Four servos in each robot drive its joints at 2:1, and all of them use this gear; at 300 robots a year that makes 1,200. It stands on the servo's 23 mm output flange, which has a centring boss of 4.98 mm, 4 mm high, and four M3 threads on a radius of 8.5 mm, and it meshes at 45 mm centres with a hard-anodised aluminium gear of module 1, 20 degrees and 60 teeth, whose teeth lie 0 to 8 mm above the flange's face. In the two hardest-worked joints a ball bearing of 8 mm bore, 12.1 to 17.1 mm above that face, supports its outer end, and the servo stalls at 6 N m; the joints run slowly and without oil.

The centres and the ratio fix 30 teeth of module 1. At 6 N m each tooth takes 6 / 0.015 = 400 N. Over the full 8 mm of width, with a form factor of 0.36, that is 139 MPa, under half the yield of hard-drawn C360. Brass also runs well on hard-anodised aluminium without oil, and it turns and hobs fast.

The 5 mm bore goes over the boss with 0.02 mm of play. Four 3.4 mm holes take M3 screws, whose heads lie inside the 27.5 mm root circle and clear the mating gear. The screws hold the torque by friction: 6 N m on 8.5 mm is about 700 N between them.

A 7.98 mm journal reaches 17 mm above the flange and slides into the outer bearing. It is turned in the same chucking as the bore, so both run true. Joints without that bearing leave it free, which is cheaper than a second kind of gear.

CAD program (CadQuery, mm):

```python
"""Pinion. z = 0 is the face that the servo's case sits on; the output flange's face lies at z = 6."""

import math
import cadquery as cq

CLEAR = {2: 2.4, 3: 3.4, 4: 4.5, 5: 5.5, 6: 6.6, 8: 9}  # ISO 273 holes for screws
LEAD_IN = 0.5
SLIP = 0.02  # play of a pilot, and of a bearing ring that is slid in by hand and set with retaining compound
MODULE = 1
PINION_TEETH = 30
BACKLASH = 0.1
TEETH_FROM = 6
TEETH_TO = 14
HORN_BOSS_D = 5
HORN_HOLES_R = 8.5
STAY_RISE = 16
NOD_BEARING = (8, 16, 5)
SERVO_PLATE_T = 3


def polar(radius, *angles):
    return [(radius * math.cos(math.radians(a)), radius * math.sin(math.radians(a))) for a in angles]


def tooth_gaps(teeth):
    """All that the hob takes from a blank: involute teeth of 20 degrees, one of them on +x."""
    pitch, pressure = MODULE * teeth / 2, math.radians(20)
    base, root, tip = pitch * math.cos(pressure), pitch - 1.25 * MODULE, pitch + MODULE

    def half_angle(r):
        roll = math.acos(min(base / r, 1))
        thick = (math.pi * MODULE / 2 - BACKLASH) / (2 * pitch)
        return math.degrees(thick + math.tan(pressure) - pressure - math.tan(roll) + roll)

    radii = (root, pitch, tip + 0.1)
    ring = cq.Workplane("XY", origin=(0, 0, TEETH_FROM)).circle(tip + 2)
    for k in range(teeth):
        middle = 360 * k / teeth
        rising = [polar(r, middle - half_angle(r))[0] for r in radii]
        falling = [polar(r, middle + half_angle(r))[0] for r in reversed(radii)]
        ring = ring.lineTo(*rising[0]) if k else ring.moveTo(*rising[0])
        ring = ring.threePointArc(*rising[1:]).lineTo(*falling[0]).threePointArc(*falling[1:])
    return ring.close().extrude(TEETH_TO - TEETH_FROM)


HORN_SCREWS = polar(HORN_HOLES_R, 0, 90, 180, 270)
STAY_TOP = STAY_RISE + 2 * SERVO_PLATE_T

tip_r = MODULE * (PINION_TEETH + 2) / 2
shaft_r = (NOD_BEARING[0] - SLIP) / 2
bore_r = HORN_BOSS_D / 2
top = STAY_TOP + 1

# Points (r, z), with a lead-in at each free edge
profile = [
    (tip_r - LEAD_IN, TEETH_FROM),
    (tip_r, TEETH_FROM + LEAD_IN),
    (tip_r, TEETH_TO - LEAD_IN),
    (tip_r - LEAD_IN, TEETH_TO),
    (shaft_r, TEETH_TO),
    (shaft_r, top - LEAD_IN),
    (shaft_r - LEAD_IN, top),
    (bore_r + LEAD_IN, top),
    (bore_r, top - LEAD_IN),
    (bore_r, TEETH_FROM + LEAD_IN),
    (bore_r + LEAD_IN, TEETH_FROM),
]

result = (
    cq.Workplane("XZ")
    .polyline(profile)
    .close()
    .revolve(360, (0, 0, 0), (0, 1, 0))
    .cut(tooth_gaps(PINION_TEETH))
    .copyWorkplane(cq.Workplane("XY", origin=(0, 0, TEETH_TO)))
    .pushPoints(HORN_SCREWS)
    .hole(CLEAR[3])
)
```
